- Holds the harness where it leaves an electric cylinder, so that a pull never reaches the leads, and closes the opening there.
- Datum: the cylinder's axis, and the seam between its end fork and its motor sleeve.
- The fork has a flat 24.5 mm from the axis, running 15 mm from the seam toward the motor. It has two M3 threads 20 mm apart, 6.5 mm from the seam.
- The sleeve, 61 mm outside, has a notch 28.4 wide and 15.2 long over that flat, with 3.2 mm corners.
- The 9 mm harness leaves where the seam meets the outside, at 45°, away from the motor. It wears an 11.6 mm rubber sleeve with a 12.8 x 1.5 collar at its inner end, 5 mm behind that point.
- The fork's bed is half of an 11 mm round channel. Behind it the fork's wall is open, 13 mm wide, right to its end toward the motor. Squeeze the rubber's 1.3 mm wall by 20 to 25%.
- Three leads, 4.4 mm at most, run on to the motor.
- Dusty air; 180 a year.

A trough slanted at 45° through a curved plate would need several set-ups on a mill, and 180 a year don't pay for a mould. So the clamp is sintered in PA12.

The plate is 28 mm wide with 3 mm corners, leaving 0.2 mm all round in the notch. It's rounded to the sleeve's 61 mm, so it lies flush. Over the harness grows a half-round hood of 17 mm, with 3 mm of wall round an 11 mm channel. Together with the fork's bed it squeezes the rubber from 1.3 to 1.0 mm, or 23%. Behind the grip the channel opens to 13 mm for the collar, which can't pull through the 11 mm part.

Two M3 heads sit in shallow 6 mm counterbores above 3 mm of nylon. Together with the opening in the fork's wall, a relief 2 mm deep and 11 wide in the back lets the leads pass toward the motor without being pinched.

The model, in build123d:

```python
"""Cable clamp: a flush plate, with a hood that presses the harness into the bed of the tail fork, the cylinder's end fork.

z is the cylinder's axis and points away from the motor, with the seam at z = -35.5; x points outward through the clamp.
"""

import math
from build123d import *

CLEAR = {3: 3.4, 4: 4.5, 5: 5.5}
SLEEVE_AT = 35.5
SLEEVE_D = 61
TAIL_SPIGOT = 15
CABLE_SLANT = 45
GRIP_D, GRIP_ENDS, COLLAR_ROOM = 11, (-5, 3), 13  # the way between tail fork and cable clamp, along the harness, and the room behind it
CLAMP_W, CLAMP_BACK, CLAMP_CORNER, CLAMP_PLAY, HOOD_D, HOOD_L, LEAD_WAY = 28, 24.5, 3, 0.2, 17, 11, 2  # the clamp fills a notch of the motor sleeve, and sits on a flat of the tail fork
CLAMP_THREAD = 3
CLAMP_GRIP = 3
CLAMP_CBORE = 6
CLAMP_SPAN = 20
CLAMP_SCREWS_UP = 6.5


def polar(radius, angle, z=0.0):
    return Vector(radius * math.cos(math.radians(angle)), radius * math.sin(math.radians(angle)), z)


def radial(radius, angle, z):
    """A place on a round wall, with z pointing outward."""
    return Plane(polar(radius, angle, z), x_dir=(0, 0, 1), z_dir=polar(1, angle)).location


CABLE_MOUTH = Plane((SLEEVE_D / 2, 0, -SLEEVE_AT), x_dir=(0, 1, 0), z_dir=(math.cos(math.radians(CABLE_SLANT)), 0, math.sin(math.radians(CABLE_SLANT))))  # in the tail fork: z outward, y toward its bed
CLAMP_SCREWS = [Pos(0, side * CLAMP_SPAN / 2, 0) * radial(CLAMP_BACK, 0, -SLEEVE_AT - CLAMP_SCREWS_UP) for side in (-1, 1)]  # on the tail fork's flat
TAIL_END = -SLEEVE_AT - TAIL_SPIGOT


def chamfered(corners):
    """The (radius, z) points of a closed profile, with its chamfers cut."""
    spots = [Vector(corner[0] / 2, corner[1]) for corner in corners]
    points = []
    for k, corner in enumerate(corners):
        size = corner[2] if len(corner) > 2 else 0
        ends = [spots[k] + (spots[(k + way) % len(spots)] - spots[k]).normalized() * size for way in (-1, 1)] if size else [spots[k]]
        points += [(end.X, end.Y) for end in ends]
    return points


def half_section(outside, inside=None):
    """The sketch that a turned piece is revolved from."""
    inside = inside or [(0, outside[0][1]), (0, outside[-1][1])]
    points = chamfered(outside + inside[::-1])
    with BuildSketch(Plane.XZ, mode=Mode.PRIVATE) as section:
        Polygon(*points, align=None)
    return section.sketch


def bore(section, places):
    """Cuts the hole of that half section at each place."""
    cutter = revolve(section, Axis.Z, mode=Mode.PRIVATE)
    with Locations(*places):
        add(cutter, mode=Mode.SUBTRACT)


def cut_cable_way(side):
    """Half of the harness's way, open toward the other half: side -1 is the tail fork's bed, and 1 the clamp's."""
    for width, way in ((GRIP_D, 1), (COLLAR_ROOM, -1)):
        with BuildSketch(CABLE_MOUTH.offset(GRIP_ENDS[0]), mode=Mode.PRIVATE) as trough:
            with Locations((0, side * width)):
                SlotCenterToCenter(2 * width, width, rotation=90)
        extrude(trough.sketch, way * 2 * GRIP_D, mode=Mode.SUBTRACT)


def clamp_outline(plane, grown):
    """Seen from outside, with the seam at the origin: the cable clamp, or the motor sleeve's notch for it."""
    with BuildSketch(plane, mode=Mode.PRIVATE) as outline:
        Rectangle(CLAMP_W + 2 * grown, TAIL_SPIGOT + grown, align=(Align.CENTER, Align.MIN))
        fillet(outline.vertices().group_by(Axis.Y)[-1], CLAMP_CORNER + grown)
    return outline.sketch


with BuildPart() as clamp:
    extrude(clamp_outline(Plane((CLAMP_BACK, 0, -SLEEVE_AT), x_dir=(0, -1, 0), z_dir=(1, 0, 0)), 0), SLEEVE_D / 2)
    Cylinder(SLEEVE_D / 2, -2 * TAIL_END, mode=Mode.INTERSECT)
    with BuildSketch(CABLE_MOUTH.offset(GRIP_ENDS[1])):
        Circle(HOOD_D / 2)
        Rectangle(HOOD_D, HOOD_D, align=(Align.CENTER, Align.MIN), mode=Mode.SUBTRACT)
    extrude(amount=-HOOD_L)
    chamfer(clamp.faces().filter_by(GeomType.PLANE).sort_by(Axis((0, 0, 0), CABLE_MOUTH.z_dir))[-1].edges().filter_by(GeomType.CIRCLE), 1.5)
    cut_cable_way(1)
    with Locations((CLAMP_BACK, 0, TAIL_END)):
        Box(2 * LEAD_WAY, GRIP_D, TAIL_SPIGOT, mode=Mode.SUBTRACT)
    bore(half_section([(CLEAR[CLAMP_THREAD], -1), (CLEAR[CLAMP_THREAD], CLAMP_GRIP), (CLAMP_CBORE, CLAMP_GRIP), (CLAMP_CBORE, HOOD_D)]), CLAMP_SCREWS)
    with Locations((0, 0, -SLEEVE_AT - CLAMP_PLAY)):
        Cylinder(SLEEVE_D / 2 + CLAMP_PLAY, TAIL_SPIGOT, align=(Align.CENTER, Align.CENTER, Align.MIN), mode=Mode.SUBTRACT)

result = clamp.part
```
